Background: a 35 g toy runs at about 0.3 m/s on tables and hard floors, on two small driven wheels with plastic hubs. The tyre gives them grip.

- Hub: 15.2 mm in diameter and 3 mm wide. At one side it has a flange 16.4 mm across and 0.8 mm thick. Six round ribs, 1 mm in diameter, lie across the hub, centred on its surface.
- The axle is 9.5 mm above the floor.
- The wheel turns in an opening 19.9 mm in diameter and 3.8 mm wide.
- With the motor stalled and the wheel held, one wheel takes 10 mN·m. The tyre must not creep round the hub.
- It goes on by hand in assembly, without adhesive, and must leave no marks on furniture.
- Two per toy, 200,000 a year.

Grip on a smooth floor asks for a soft material, and fitting without adhesive asks for one that stretches. TPE does both and is injection moulded, with no curing step.

The axle's height fixes the outside at 19 mm. The bore is 15 mm, 0.2 mm less than the hub, so the tyre sits under a stretch of 1.3%. Friction alone might let it creep, so six grooves take the hub's ribs. Together they carry 10 / 7.6 = 1.3 N at stall.

A step 16.5 mm across and 0.8 mm deep takes the flange, which keeps the tyre from moving that way. The mould parts at this step.

The tread has 24 shallow grooves, 0.35 mm deep. At their bottom 0.9 mm of rubber still covers the flange. Both edges are rounded by 0.5 mm. At 3 mm wide the tyre matches the hub and leaves 0.4 mm on each side of the opening.

The model, in build123d:

```python
"""Tyre."""

import math
from build123d import *

WHEEL_D = 19
WHEEL_W = 3
HUB_D = 15.2
TREADS = 24
TYRE_STRETCH = 0.2
KEYS, KEY_D = 6, 1  # ribs on the hubs that drive the tyres


def polar(start, length, angle):
    return start[0] + length * math.cos(math.radians(angle)), start[1] + length * math.sin(math.radians(angle))


LOW = (Align.CENTER, Align.CENTER, Align.MIN)


def rod(d, start, end, draft=0.0):
    """A round bar, d across at its start, that narrows by its draft toward its end."""
    way = Vector(end) - Vector(start)
    plane = Plane(start, z_dir=way)
    if not draft:
        return Solid.make_cylinder(d / 2, way.length, plane)
    return Solid.make_cone(d / 2, d / 2 - way.length * math.tan(math.radians(draft)), way.length, plane)


def post(d, x, y, z0, z1, draft=0.0):
    return rod(d, (x, y, z0), (x, y, z1), draft)


def keys():
    return [post(KEY_D, *polar((0, 0), HUB_D / 2, 360 * i / KEYS), 0, WHEEL_W) for i in range(KEYS)]


with BuildPart() as tyre:
    Cylinder(WHEEL_D / 2, WHEEL_W, align=LOW)
    fillet(tyre.edges().filter_by(GeomType.CIRCLE), 0.5)
    with PolarLocations(WHEEL_D / 2 + 0.45, TREADS, 180 / TREADS):
        Cylinder(0.8, WHEEL_W, align=LOW, mode=Mode.SUBTRACT)
    Hole((HUB_D - TYRE_STRETCH) / 2, 20)
    add([post(HUB_D + 1.3, 0, 0, 0, 0.8), *keys()], mode=Mode.SUBTRACT)

result = tyre.part
```
